This housing guides the plunger of a relief valve on top of an oil pump. Measured from the middle of the pump's flat pad, delivery oil rises through an 11 mm hole at +10 mm and returns through another at −10 mm. Four M6 threads stand at ±21.5 mm along that line and ±14 mm across. A 4 mm pin stands 6 mm proud of the pad at 14 mm across, through a 0.5 mm gasket. The plunger is 28 mm long and 15.97 mm across. Its 45° cone closes on a 12 mm edge, with the tip 1 mm past it, and it must lift 3 mm before meeting a threaded plug. The plug has an M20 × 1.5 thread, reaches 24 mm in and seals on a 20 × 2 mm O-ring. Up to 50 L/min passes, at 16.5 bar and 80 °C. Build 1,500 a year.

The plunger seals only if seat and guide share one axis. I therefore cut the seat, guide, gallery and M20 thread from the same end in one set-up. The seat edge lies 54 mm deep: 24 mm for the plug, 3 mm for lift and 27 mm of plunger behind the edge.

The guide is 16 mm, which gives the plunger 0.03 mm of play. Just behind the seat I open a gallery 22 mm across and 8 mm long, so the full flow can pass round the plunger to the return hole.

The outside is grey iron, sand cast solid and parted through the bore's axis, with 1.5° of draft. Four posts carry the screws, and their tops are spot-faced. A 5 mm blind hole takes the pin on one side only, so a housing turned round can't seat.

The part in CadQuery (millimetres):

```python
"""Valve body: the bore lies along x through the origin, 23 mm above the middle of the pump's pad."""

from math import radians, tan
import cadquery as cq

DRAFT = 1.5
STOCK = 2.5
MOUTH = 0.3
M20 = (20, 1.5, 18.5)
M6_CLEAR = 6.6
GLAND_W = 2.7
GLAND_H = 1.5
OIL_D = 11
OIL_X = 10
VALVE_L = 55
VALVE_W = 40
VALVE_BASE = -22.5
VALVE_TOP = 3
POST_TOP = 8.5
POST_W, POST_R, SPOT_D = 12, 4, 14
PIN_L = 12
PIN_DEPTH = 6
PIN_CLEAR = 5
PIN_AT = (0, 14)
NOSE_D, NOSE_X, NECK_X, HUMP_D, STEP_X, TAIL_D, TAIL_X = 35, -55, -31, 30, 3, 26, 22
SEAT_D, SEAT_DRILL, SEAT_X, SEAT_END, GUIDE_D, GUIDE_DRILL, NOSE_THREAD = 12, 11.8, -1, 14, 16, 15.5, 26
GALLERY_D, GALLERY_W = 22, 8  # leads the whole delivery round the plunger to the return hole
GUIDE_DEPTH = SEAT_X - NOSE_X - (GUIDE_DRILL - SEAT_D) / 2 / tan(radians(59))


def corner_points(a, b):
    return [(i * a / 2, j * b / 2) for i, j in ((-1, -1), (1, -1), (1, 1), (-1, 1))]


VALVE_HOLES = corner_points(VALVE_L - POST_W, VALVE_W - POST_W)
OIL_HOLES = [(-OIL_X, 0), (OIL_X, 0)]


def point_length(d):
    return d / 2 / tan(radians(59))


def drill_depth(thread, depth):
    return depth + 2.5 * thread[1]


def drilled(d, depth):
    """A blind hole up from z = 0, with the drill's point."""
    return (
        cq.Workplane("XZ")
        .polyline([(0, 0), (d / 2, 0), (d / 2, depth), (0, depth + point_length(d))])
        .close()
        .revolve(360, (0, 0, 0), (0, 1, 0))
    )


def drafted_block(length, width, height):
    """A round-cornered block that narrows away from z = 0."""
    outline = cq.Sketch().rect(length, width).vertices().fillet(POST_R)
    return cq.Workplane("XY").placeSketch(outline).extrude(height, taper=DRAFT)


def valve_casting():
    """The valve body as cast, parted through its bore."""
    casting = drafted_block(VALVE_L, VALVE_W, VALVE_BASE - STOCK).union(drafted_block(VALVE_L, VALVE_W, VALVE_TOP))
    for x, y in VALVE_HOLES:
        casting = casting.union(drafted_block(POST_W, POST_W, POST_TOP + 1.5).translate((x, y, 0)))
    section = (
        cq.Sketch()
        .polygon([
            (NOSE_X - STOCK - 1, 0), (TAIL_X, 0), (TAIL_X - 1, TAIL_D / 2), (STEP_X + 1, TAIL_D / 2), (STEP_X, HUMP_D / 2),
            (NECK_X + 0.5, HUMP_D / 2), (NECK_X, NOSE_D / 2), (NOSE_X + 1, NOSE_D / 2), (NOSE_X - STOCK, HUMP_D / 2),
            (NOSE_X - STOCK - 1, 0),
        ])
        .vertices(cq.selectors.NearestToPointSelector((TAIL_X, TAIL_D / 2, 0)))
        .fillet(5)
        .reset()
        .vertices(cq.selectors.BoxSelector((NOSE_X, 1, -1), (STEP_X + 2, NOSE_D, 1)))
        .fillet(1.4)
        .reset()
    )
    barrel = cq.Workplane("XY").placeSketch(section).revolve(360, (0, 0, 0), (1, 0, 0))
    return casting.union(barrel)


def valve_bore():
    """The stepped bore along x, from the nose to the seat drill's point."""
    d, _, core = M20
    core_end = NOSE_X + drill_depth(M20, NOSE_THREAD)
    guide_end = NOSE_X + GUIDE_DEPTH
    outline = [
        (NOSE_X, 0),
        (NOSE_X, d / 2 + GLAND_W),
        (NOSE_X + GLAND_H, d / 2 + GLAND_W),
        (NOSE_X + GLAND_H, d / 2 + MOUTH),  # the thread starts in the O-ring recess's floor, countersunk
        (NOSE_X + GLAND_H + MOUTH, d / 2),
        (NOSE_X + NOSE_THREAD, d / 2),
        (NOSE_X + NOSE_THREAD, core / 2),
        (core_end, core / 2),
        (core_end + point_length(core - GUIDE_D), GUIDE_D / 2),
        (guide_end - GALLERY_W, GUIDE_D / 2),
        (guide_end - GALLERY_W, GALLERY_D / 2),
        (guide_end, GALLERY_D / 2),
        (guide_end, GUIDE_DRILL / 2),
        (SEAT_X, SEAT_D / 2),
        (SEAT_END - 1, SEAT_D / 2),
        (SEAT_END - 1, SEAT_DRILL / 2),
        (SEAT_END, SEAT_DRILL / 2),
        (SEAT_END + point_length(SEAT_DRILL), 0),
    ]
    return cq.Workplane("XY").polyline(outline).close().revolve(360, (0, 0, 0), (1, 0, 0))


# the base and the nose are faced off
machined = cq.Workplane("XY").box(200, 200, 200, centered=(False, True, False)).translate((NOSE_X, 0, VALVE_BASE))
part = valve_casting().intersect(machined).cut(valve_bore())

for x, y in OIL_HOLES:
    part = part.cut(drilled(OIL_D, -VALVE_BASE).translate((x, y, VALVE_BASE)))
part = part.cut(drilled(PIN_CLEAR, PIN_L - PIN_DEPTH).translate((*PIN_AT, VALVE_BASE)))

spots = cq.Workplane("XY", origin=(0, 0, POST_TOP)).pushPoints(VALVE_HOLES).circle(SPOT_D / 2).extrude(HUMP_D)
bolt_holes = (
    cq.Workplane("XY", origin=(0, 0, VALVE_BASE - 1))
    .pushPoints(VALVE_HOLES)
    .circle(M6_CLEAR / 2)
    .extrude(POST_TOP - VALVE_BASE + 2)
)
part = part.cut(spots).cut(bolt_holes)

result = part
```
